Two of these side pieces and a cross plate make the sliding fork that tensions a crawler's rubber track. Measure from the wheel axle's centre, x forward. An M10 bolt clamps the axle's end against the piece. The cross plate, 12 mm thick and 50 mm high, has its rear face at x = -111 and its middle 25 mm above the axle; the tension spring pushes on it there. The piece lies between the axle's end and a frame plate, 6.5 mm apart, and slides along the plate. A fixed frame top, 56 mm above the axle and ending at x = -93, must stop the fork from tipping. Each piece carries up to 4.2 kN backward from the axle, in muddy water. Yearly need: 240.

Axle and spring pull 25 mm apart in height, so each leg carries a tipping moment of 4.2 kN × 25 mm = 105 N m, which lifts its rear end. I give the leg a straight top edge 55.5 mm above the axle. It slides under the frame top with 0.5 mm of play and bears there.

The space sets the thickness: 6 mm plate leaves 0.5 mm for sliding. S355 is laser cut to a flat outline and needs no bend.

From the centre of the 11 mm hole the nose reaches 20 mm down and forward, and about 28 up. Behind it the leg deepens to meet the cross plate, and runs 4 mm past its rear face to leave a land for the weld. Direct load and bending stay under 25 MPa in the body, and the bolt hole sees at most 4,200 / (10 × 6) = 70 MPa from the 10 mm bolt.

The part in build123d (millimetres):

```python
"""Fork leg, seen from the side: x forward, y up. The wheel axle's centre is at x = 255, y = 112."""

from build123d import *

WALL = 6  # thickness of the leg
CLEAR = {3: 3.2, 5: 5.5, 6: 6.6, 8: 9, 10: 11, 12: 13.5}
BELT_PITCH = 60
BELT_LINKS = 27
WHEEL_R = 86  # inside of the belt
CARCASS = 16
TREAD = 10
SPROCKET_TEETH = 10
WHEELBASE = (BELT_LINKS - SPROCKET_TEETH) * BELT_PITCH / 2
IDLER_X = WHEELBASE / 2
AXLE_Z = WHEEL_R + CARCASS + TREAD
FRAME_TOP_Z = 168
TENSION_Z = 137
FORK_X = 144
FORK_H = 50
FORK_TOP = FRAME_TOP_Z - 0.5  # the legs slide under the frame's top, which takes the moment of spring and belt
LAND = 4


def outline(*corners):
    """A flat outline through corners (x, y) or (x, y, radius)."""
    with BuildSketch() as flat:
        with BuildLine():
            Polyline(*[c[:2] for c in corners], close=True)
        make_face()
        for x, y, radius in (c for c in corners if len(c) > 2):
            fillet(flat.vertices().sort_by_distance((x, y, 0))[0], radius)
    face = flat.sketch.face()
    return Sketch([face if face.normal_at().Z > 0 else -face])


nose, top, low = IDLER_X + 20, FORK_TOP, TENSION_Z - FORK_H / 2
with BuildPart() as leg:
    extrude(outline((FORK_X - LAND, low, 3), (200, AXLE_Z - 20, 20), (nose, AXLE_Z - 20, 18), (nose, AXLE_Z + 20, 18), (185, top, 20), (FORK_X - LAND, top, 3)), WALL)
    with Locations((IDLER_X, AXLE_Z)):
        Hole(CLEAR[10] / 2)

result = leg.part
```
